This part joins a sloping windscreen post to a level roof rail in a small display vehicle; 20 are needed a year, for left and right sides.

- Both members are 16 x 16 mm, with an M4 anchor line along the middle of each side face. Their undersides meet at one corner, the datum, and turn there by 41 degrees, with the members on the outside of the turn.
- The members butt against each other above the datum and take compression.
- A hand on the roof puts 3.4 N m on the corner, which tends to open its underside.
- The top face of the roof rail must stay free. A cross bar passes 3 mm inside the rail's inner side face.
- Another joint occupies the post from 75 mm below the datum.
- It is in plain view, indoors.

The members already take compression at their upper edge, so this joint only has to hold the underside together: 3,400 / 16 = about 210 N of pull. A channel of 1.21 mm DC01 does that. Its web, 14.6 mm wide between the bends, sees about 12 MPa on average. Only the outer flanges are screwed, 8.7 mm from the web's middle, so its outer edge sees 12 x (1 + 6 x 8.7 / 14.6) = about 55 MPa.

The pull also tends to straighten the web's bend, as the line between the two screws passes 39 sin 20.5° - 8 cos 20.5° = 6.2 mm below the datum, 5.4 mm below the middle of the web. The bend can't be left to take that alone: 3,400 / 21 = 160 N at 5.4 mm is 0.87 N m, or about 240 MPa, and DC01 may yield at 140 MPa. The arms' ends must bear on the undersides, 6 mm past the screws, so the web is pressed tight against both members while the screws are tightened.

It is laser-cut, formed over a mandrel, tumbled and plated. The web is bent by 41 degrees away from the flanges. The flanges stand 16.2 mm apart, which gives the rail 0.2 mm of play, and are 15.8 mm high, so they stay below the roof rail's top. The inner one ends about 1.6 mm short of the cross bar.

Each arm is 45 mm long with a 4.5 mm hole at 39 mm. Both flanges are drilled, so one shape serves left and right; only the outer holes get screws. One M4 an arm holds by friction. It takes the 210 N of pull, at 20.5 degrees to the arm, and the push at the arm's end, 210 x 5.4 / 6 = about 190 N. Together these are about 330 N, which needs 330 / 0.15 = 2.2 kN of clamping: about 1.8 N m on a class 8.8 screw. The flange ends are cut back at 30 degrees.

The model, in CadQuery:

```python
"""Eave joint."""

from math import cos, radians, sin, tan
import cadquery as cq

RAIL = 16
MID = RAIL / 2
M4_HOLE = 4.5
SHEET, BEND_R = 1.21, 0.8  # thickness of the steel sheet, and the inside radius of its bends
FLANGE, RELIEF, JOINT_PLAY = 15.8, 0.8, 0.2
HINGE_ARM = 45
HINGE_HOLE = 39
HINGE_MITRE = 30
SLOPE = 41


def setback(angle):
    """From a wrap joint's apex to the end of its cross bend."""
    return (BEND_R + (SHEET if angle < 0 else 0)) * tan(radians(abs(angle)) / 2)


def flange_outline(angle, arm, mitre):
    """A flange, from the apex along the arm and up from the web."""
    start, slant = setback(angle) + RELIEF, 1 / tan(radians(mitre))
    return [(start, BEND_R), (arm, BEND_R), (arm, FLANGE), (start + (FLANGE - BEND_R) * slant, FLANGE)]


back = setback(-SLOPE)
start = back + RELIEF
inner = MID + JOINT_PLAY / 2 - BEND_R
outer_r = BEND_R + SHEET
diagonal = cos(radians(45))

# One arm of the web, and its half of the cross bend
root = cq.Workplane("YZ", origin=(back, 0, 0)).moveTo(0, -SHEET / 2).rect(2 * inner, SHEET)
web = root.extrude(HINGE_ARM - back)
cross_bend = (
    cq.Workplane("YZ", origin=(back, 0, 0))
    .moveTo(0, -SHEET / 2)
    .rect(2 * inner, SHEET)
    .revolve(SLOPE / 2, (0, -outer_r), (-1, -outer_r))
)

# A flange and the bend that joins it to the web
flange_bend = (
    cq.Workplane("YZ", origin=(start, 0, 0))
    .moveTo(inner, 0)
    .threePointArc((inner + BEND_R * diagonal, BEND_R - BEND_R * diagonal), (inner + BEND_R, BEND_R))
    .lineTo(inner + outer_r, BEND_R)
    .threePointArc((inner + outer_r * diagonal, BEND_R - outer_r * diagonal), (inner, -SHEET))
    .close()
    .extrude(HINGE_ARM - start)
)
flange = (
    cq.Workplane("XZ", origin=(0, inner + BEND_R, 0))
    .polyline(flange_outline(-SLOPE, HINGE_ARM, HINGE_MITRE))
    .close()
    .moveTo(HINGE_HOLE, MID)
    .circle(M4_HOLE / 2)
    .extrude(-SHEET)
    .union(flange_bend)
)

arm = web.union(cross_bend).union(flange).union(flange.mirror("XZ"))

# The second arm mirrors the first across the middle of the cross bend
result = arm.mirror((cos(radians(SLOPE / 2)), 0, sin(radians(SLOPE / 2))), (0, 0, 0), union=True)
```
